Two plastic body halves meet at an upright seam in a robot's flank, with no screws there. They slide together from front and rear. Each carries an upright grooved strip, 330 mm long, and something behind the seam has to hold both. Design that piece; 100 a year.

Zero is the top of two M4 standoffs on the lower deck. The upper deck's underside is at 355 mm, with two M4 threads. In each pair the threads are 10 mm in front of and behind the seam, and 20.3 mm inboard of the grooves' middle at that level.

The grooves are 4 mm wide and 8 mm deep. They open toward each other, with their mouths 11 mm from the seam, and lean inward by 4.5° as they rise. A hand pushes the flank with 100 N at mid-height; it may give 5 mm at most. The piece can be seen through the seam, which is 1 mm wide, and shouldn't catch the eye.

The simplest thing that fills both grooves is one strip of sheet whose two edges are the tongues. It is laser-cut from 3.42 mm mild steel. Powder coat adds about 0.15 mm over both faces, which leaves about 0.4 mm of play in the 4 mm grooves for covers that vary. At 36 mm wide it reaches 7 mm into each groove and stops 1 mm short of the bottom.

The strip leans by 4.5° with the flank. A flange is bent inward at each end, 29 mm long, with two 5 mm holes: half a millimetre over the usual size, so the post can be shifted to suit the covers. Black powder coat hides it behind the seam.

A push of 100 N in the middle of 355 mm gives at most 8.9 N·m, over 70 mm³: 126 MPa, about half of yield. It moves 3.7 mm if the flanges act as hinges and about 0.9 mm if they hold firmly. The play in the grooves adds up to 0.4 mm, so the flank gives at most 4.1 mm and stays within the 5 mm.

CAD program (build123d, mm):

```python
"""Seam post. Stands between the decks behind the body's seam; its edges are the tongues for both halves."""

from collections import namedtuple
from math import radians, tan
from build123d import *

HATCH_SCREW_Z = 125
BODY_SIDE_LEAN = 4.5
GROOVE_DEEP = 8
BODY_STRIP_Y = 11
SEAM_FLANGE, SEAM_SCREW_IN, SEAM_GRIP = 29, 22, GROOVE_DEEP - 1
HOOD_SIDE_LEAN = 8.5
HOOD_REAR_LEAN = 4
HOOD_SCREW_Z = 718
HOOD_BRACKET_W = 32
HOOD_BRACKET_TIP = 12
TOWER_TOP = 1750
PAN_T = 3.42
TRAY_T = 1.9
BRACKET_T = 3.04
DECK_T = 6.35
TROUGH_TOP = 32
TROUGH_HALF_L = 115
WING_HALF_W = 246
TAB_Y = 239
CASTER_H = 100
UPPER_Z = 610
UPPER_TOP = UPPER_Z + DECK_T
BATTERY_W = 162
BATTERY_L = 460
BATTERY_H = 88
BATTERY_PLAY = 2
STRAP_W = 30
STRAP_SPAN = BATTERY_W + 32
PAD_T = 6.35
PAD_SQUEEZE = 2
TRAY_LIP = 17
BOSS_Z = 255
RANGE_DROP = 52
FAN_UP = 90
FAN_PLATE_W = 270
SPINE = 80
SPINE_TOP = 1636
CAP_Z = TOWER_TOP - DECK_T
SCANNER_DROP = 30
CLEAR = {3: 3.4, 4: 4.5, 5: 5.5, 6: 6.6, 8: 9}
UP = (0, 0, 1)
DOWN = (0, 0, -1)
OUT = (1, 0, 0)
HANGING = (Align.CENTER, Align.CENTER, Align.MAX)


def on(point, z=UP, x=None):
    """A place at a point, with its Z along z."""
    z = Vector(z).normalized()
    return Location(Plane(Vector(point), x_dir=x or (OUT if abs(z.Z) > 0.9999 else Vector(UP).cross(z)), z_dir=z))


def each(parents, children):
    return [parent * child for parent in parents for child in children]


def spots(points, z=0, way=UP):
    return [on((x, y, z), way) for x, y in points]


def angle_profile(foot, high, lean=0):
    return [(-foot, 0), (0, 0), (-high * tan(radians(lean)), high)]


def hat_profile(inside, high, brim, t):
    half = inside / 2
    return [(-half - t - brim, 0), (-half, 0), (-half, high), (half, high), (half, 0), (half + t + brim, 0)]


PAIR = [(-10, 0), (10, 0)]
SEAM_POST = angle_profile(SEAM_FLANGE, UPPER_Z - BOSS_Z, BODY_SIDE_LEAN)
SEAM_POST += [(SEAM_POST[-1][0] - SEAM_FLANGE, SEAM_POST[-1][1])]
SEAM_SCREWS = each([on((0, y - SEAM_SCREW_IN, z), way) for (y, z), way in zip(SEAM_POST[1:], (UP, DOWN))], spots(PAIR, PAN_T))
TRAY_MOUTH = BATTERY_L / 2 + PAD_T - PAD_SQUEEZE
Bent = namedtuple("Bent", "line t radius width")
TROUGH_Z, TAB_TOP = TROUGH_TOP - PAN_T, HATCH_SCREW_Z + 14
BENT = {
    "Chassis pan": Bent([(-TAB_Y, TAB_TOP), (-TAB_Y, CASTER_H), (-TROUGH_HALF_L, CASTER_H), (-TROUGH_HALF_L, TROUGH_Z), (TROUGH_HALF_L, TROUGH_Z),
                         (TROUGH_HALF_L, CASTER_H), (TAB_Y, CASTER_H), (TAB_Y, TAB_TOP)], PAN_T, 4, 2 * WING_HALF_W),
    "Battery tray": Bent([(TRAY_T - TRAY_MOUTH, -TRAY_LIP), (TRAY_T - TRAY_MOUTH, 0), (BATTERY_L / 2 + TRAY_T, 0), (BATTERY_L / 2 + TRAY_T, 22)], TRAY_T, 2, STRAP_SPAN + 18),
    "Battery strap": Bent(hat_profile(BATTERY_W + 2 * BATTERY_PLAY, BATTERY_H + BATTERY_PLAY, 21, TRAY_T), TRAY_T, 2, STRAP_W),
    "Range bracket": Bent(angle_profile(30, RANGE_DROP + 14), BRACKET_T, 4, 44),
    "Fan plate": Bent(angle_profile(27, FAN_UP + 46), BRACKET_T, 4, FAN_PLATE_W),
    "Side hood bracket": Bent(angle_profile(45, HOOD_SCREW_Z - UPPER_TOP + HOOD_BRACKET_TIP, HOOD_SIDE_LEAN), PAN_T, 4, HOOD_BRACKET_W),
    "Rear hood bracket": Bent(angle_profile(45, HOOD_SCREW_Z - UPPER_TOP + HOOD_BRACKET_TIP, HOOD_REAR_LEAN), PAN_T, 4, HOOD_BRACKET_W),
    "Scanner hanger": Bent(hat_profile(62, SCANNER_DROP, 24, BRACKET_T), BRACKET_T, 4, 76),
    "Spine tie": Bent(angle_profile(42, 46), BRACKET_T, 4, SPINE - 4),
    "Seam post": Bent(SEAM_POST, PAN_T, 4, 2 * (BODY_STRIP_Y + SEAM_GRIP)),
    "Head stand": Bent([(4 - SPINE, 0), (0, 0), (0, CAP_Z - SPINE_TOP), (4 - SPINE, CAP_Z - SPINE_TOP)], BRACKET_T, 4, SPINE),
}


def pierce(places, d, deep):
    """Plain holes, from the places inward."""
    with Locations(*places):
        Cylinder(d / 2, deep, align=HANGING, mode=Mode.SUBTRACT)


def outline(corners):
    """A sketch through corners (u, v) or (u, v, radius)."""
    points = [c[:2] for c in corners]
    clockwise = sum(a[0] * b[1] - b[0] * a[1] for a, b in zip(points, points[1:] + points[:1])) < 0
    with BuildSketch() as sketch:
        Polygon(*(points[::-1] if clockwise else points), align=None)
        for u, v, r in (c for c in corners if len(c) > 2 and c[2]):
            fillet(sketch.vertices().sort_by_distance((u, v, 0))[0], r)
    return sketch.sketch


def folded(name):
    """A strip of sheet, bent along its line."""
    line, t, radius, width = BENT[name]
    points = [Vector(p) for p in line]
    ways = [(b - a).normalized() for a, b in zip(points, points[1:])]
    under, over = [], []
    for p, a, b in zip(points, ways[:1] + ways, ways + ways[-1:]):
        q, turn = p + Vector(UP).cross(a + b) * (t / (1 + a.dot(b))), a.cross(b).Z
        radii = (0, 0) if abs(turn) < 1e-6 else (radius + t, radius) if turn > 0 else (radius, radius + t)
        under.append((p.X, p.Y, radii[0]))
        over.append((q.X, q.Y, radii[1]))
    with BuildPart() as part:
        extrude(Plane.YZ * outline(under + over[::-1]), width / 2, both=True)
    return part.part


def round_tips(part, name, r=4):
    """Rounds the corners at both ends of a bent strip."""
    line, t = BENT[name][:2]
    tips = [e for e in part.edges() if abs(e.length - t) < 1e-3 and any((Vector(e.center().Y, e.center().Z) - Vector(p)).length < t for p in (line[0], line[-1]))]
    fillet(tips, r)


def bracket(name, *holes):
    """A bent strip with rounded tips, and laser-cut holes given as (places, diameter)."""
    with BuildPart() as part:
        add(folded(name))
        round_tips(part, name)
        for places, d in holes:
            pierce(places, d, BENT[name].t)
    return part.part


result = bracket("Seam post", (SEAM_SCREWS, CLEAR[4] + 0.5))
```
